- Hangs behind a rotary tiller, levels the loosened soil and stops stones. It must swing up by 28° when it meets something.
- Datum: its hinge axis, across the tiller.
- Two upright end plates, inner faces 1,524 mm apart, hold an M12 hinge bolt each, with an 18 mm bush for the board to turn on.
- A cross tube lies above: underside 35 mm over the datum, rear face 24 mm behind it.
- Blades sweep a 225 mm radius about an axis 291 mm ahead and 170 mm below.
- The lower edge should hang 250 to 280 mm below the datum.
- Two check stays hold it from behind, 390 mm either side of the middle.
- It presses on the soil by its own weight. 10 a year.

The board is a wide flat sheet that needs hinge ears and stiff ends. Bending both ends forward gives both from one piece: 3 mm S355, laser-cut and folded twice. It weighs about 12 kg, enough to level loose soil.

Folded, it is 1,522 mm wide and has 2 mm of play between the end plates. The face is 302 mm high and slopes back by 19°, so its lower edge hangs 265 mm below the hinge, about 200 mm clear of the blades. The ears are 140 mm deep at the top, where they close the gap beside the rotor, and taper to 50 mm at the foot.

The tube above decides where the hinge sits. The 18.3 mm holes lie 37 mm ahead of the face and 10 mm below its top edge. Swung up by 28°, that edge rises to 34 mm above the hinge and just passes under the tube at 35 mm. The back stays plain, so the stays' lugs can be welded anywhere on it.

CAD program (CadQuery, mm):

```python
"""Trailing board. It hangs on its stays, and swings up over a stone.

The solid's origin is the middle of the rear face's top edge, with y toward the rotor and z down the board; the hinge axis lies at y = 37, z = 10.
BOARD_TOP, BOARD_FOOT and BOARD_PIVOT are (to the rear, up) from the ground under the tractor's rear axle.
"""

from math import dist
import cadquery as cq

BOARD_FLOAT = 2  # side play over the trailing board's whole width
HOOD_T = 3
FRAME_Y = 762
BOARD_TOP = (1878, 416)
BOARD_FOOT = (1975, 130)
BOARD_PIVOT = (1846, 395)
BOARD_LONG = dist(BOARD_TOP, BOARD_FOOT)
BOARD = cq.Plane((BOARD_TOP[0], 0, BOARD_TOP[1]), (0, -1, 0), (BOARD_FOOT[0] - BOARD_TOP[0], 0, BOARD_FOOT[1] - BOARD_TOP[1]))  # y toward the rotor, z down the board
BOARD_HOLE = BOARD.toLocalCoords(cq.Vector(BOARD_PIVOT[0], 0, BOARD_PIVOT[1]))
PIVOT_BUSHES = {"board": (12.5, 18, HOOD_T + BOARD_FLOAT)}

half, ear = FRAME_Y - BOARD_FLOAT / 2, -14

# The bent sheet: a channel, open toward the rotor
inside = (
    cq.Workplane("XY", origin=(0, HOOD_T, ear))
    .box(2 * (half - HOOD_T), 150, BOARD_LONG - ear, centered=(True, False, False))
    .edges("|Z and <Y")
    .fillet(HOOD_T)
)
board = (
    cq.Workplane("XY", origin=(0, 0, ear))
    .box(2 * half, 150, BOARD_LONG - ear, centered=(True, False, False))
    .edges("|Z and <Y")
    .fillet(2 * HOOD_T)
    .cut(inside)
)

# Its outline from the side
side = (
    cq.Workplane("YZ", origin=(-FRAME_Y, 0, 0))
    .polyline([(-1, 0), (-1, BOARD_LONG), (50, BOARD_LONG), (140, 60), (140, ear), (16, ear), (16, 0)])
    .close()
    .extrude(2 * FRAME_Y)
)
for y, z, r in [(50, BOARD_LONG, 10), (140, 60, 20), (140, ear, 10), (16, ear, 12)]:
    side = side.edges(cq.selectors.NearestToPointSelector((0, y, z))).fillet(r)

hinge = (
    cq.Workplane("YZ", origin=(-FRAME_Y, 0, 0))
    .center(BOARD_HOLE.y, BOARD_HOLE.z)
    .circle((PIVOT_BUSHES["board"][1] + 0.3) / 2)
    .extrude(2 * FRAME_Y)
)

result = board.intersect(side).cut(hinge)
```
